A plastic tip is pressed into a port with 45 N and solvent leaves through it at 20 bar. This part leads the tip in, bears its collar and clamps the gland that holds the O-ring, of 1 mm bore and 1 mm cord. Heights count from the top of the port's block, on its axis. The block has an M10 x 1 thread 12 mm deep and below that an 8.5 mm bore; the gland's flat top, 8.4 mm across, lies at -18.5. A plate with a 10.2 mm hole covers the block up to +8. The tip's collar is 7.6 mm across and its underside must stop at +27. Below it the tip is 5.4 mm thick for 4 mm, then tapers over 43 mm to 1.2 at its end. A sprung foot, 18 mm across with an 8.5 mm bore, comes down round the collar and needs a landing at +14. Acetonitrile and formic acid may leak; 150 a year.

All the work here but two spanner holes is round and on one axis, and a leak would wet it with acid, so I turn it from 316 and drill those two after.

The bore is 5.6 mm, which leaves 0.1 mm a side round the tip. At the bottom a drill-point cone of 118 degrees leads to a nose bore of 1.6 mm, 1 mm long. The tip's end, 1.2 across, enters the O-ring at most 0.2 mm off centre: its edge stays within 0.8 mm of the axis, and the cord's crown lies at 1 mm, so the cord's round leads it in. Seated, the tip measures about 1.4 in the nose bore, which leaves 0.1 mm a side.

The lower face presses on the gland at -18.5. To be sure that the thread's force goes there, the 20 mm flange stays 0.3 mm clear of the plate. Its top at +14 is the foot's landing.

Above the flange a tube of 7.6 mm rises to +27 inside the foot's bore. With its edges broken, its end still has 12 mm² under the collar, so 45 N press with 3.6 N/mm². Two 2.5 mm holes in the flange take a pin spanner.

The part in build123d (millimetres):

```python
"""Port guide. Its nose leads the tip into the O-ring and shuts the gland. Its upper end bears the tip's collar against the 45 N that press it in."""

from math import radians, tan
from build123d import *

DOWN = (0, 0, -1)
CUT = Mode.SUBTRACT
BOTH = (-1, 1)
LEAD_IN = 0.4
SEAM = 0.3
DECK_T = 8
GLAND_Z = -18.5
SEAT_D, SEAT_Z = 7.6, 27  # the tube that bears the tip's collar, inside the foot's nose
PORT_THREAD, GUIDE_D, GUIDE_BORE, GUIDE_NECK, GUIDE_THREAD_END = 10, 20, 5.6, 8.4, 3  # M10 x 1
GUIDE_NOSE, GUIDE_POINT, GUIDE_UNDER, GUIDE_TOP = 1.6, 118, DECK_T + SEAM, 14


def seat(point, normal, x_dir=None):
    """The place of a part whose z axis points along normal."""
    return Plane(point, x_dir=x_dir, z_dir=normal).location


def pin(points, way, d, length, mode=Mode.ADD):
    with Locations(*[seat(p, way) for p in points]):
        Cylinder(d / 2, length, align=(Align.CENTER, Align.CENTER, Align.MIN), mode=mode)


def turned(*points, mode=Mode.ADD):
    """Revolves a profile of (radius, z) about z."""
    with BuildSketch(Plane.XZ) as profile:
        Polygon(*points, align=None)
    revolve(profile.sketch, Axis.Z, mode=mode)


def drill(points, way, d, depth):
    pin(points, way, d, depth, CUT)


nose, bore, neck, crest, rim = GUIDE_NOSE / 2, GUIDE_BORE / 2, GUIDE_NECK / 2, PORT_THREAD / 2, GUIDE_D / 2
funnel = GLAND_Z + 1 + (bore - nose) / tan(radians(GUIDE_POINT / 2))
with BuildPart() as part:
    turned((bore, funnel), (nose, GLAND_Z + 1), (nose, GLAND_Z), (neck - LEAD_IN, GLAND_Z), (neck, GLAND_Z + LEAD_IN), (neck, -11), (crest, -10.2), (crest, GUIDE_THREAD_END),
           (neck, GUIDE_THREAD_END), (neck, GUIDE_UNDER), (rim, GUIDE_UNDER), (rim, GUIDE_TOP - 0.5), (rim - 0.5, GUIDE_TOP), (SEAT_D / 2, GUIDE_TOP),
           (SEAT_D / 2, SEAT_Z - 0.2), (SEAT_D / 2 - 0.2, SEAT_Z), (bore + 0.2, SEAT_Z), (bore, SEAT_Z - 0.2))
    drill([(u * 7.3, 0, GUIDE_TOP) for u in BOTH], DOWN, 2.5, 3)  # for a pin spanner

result = part.part
```
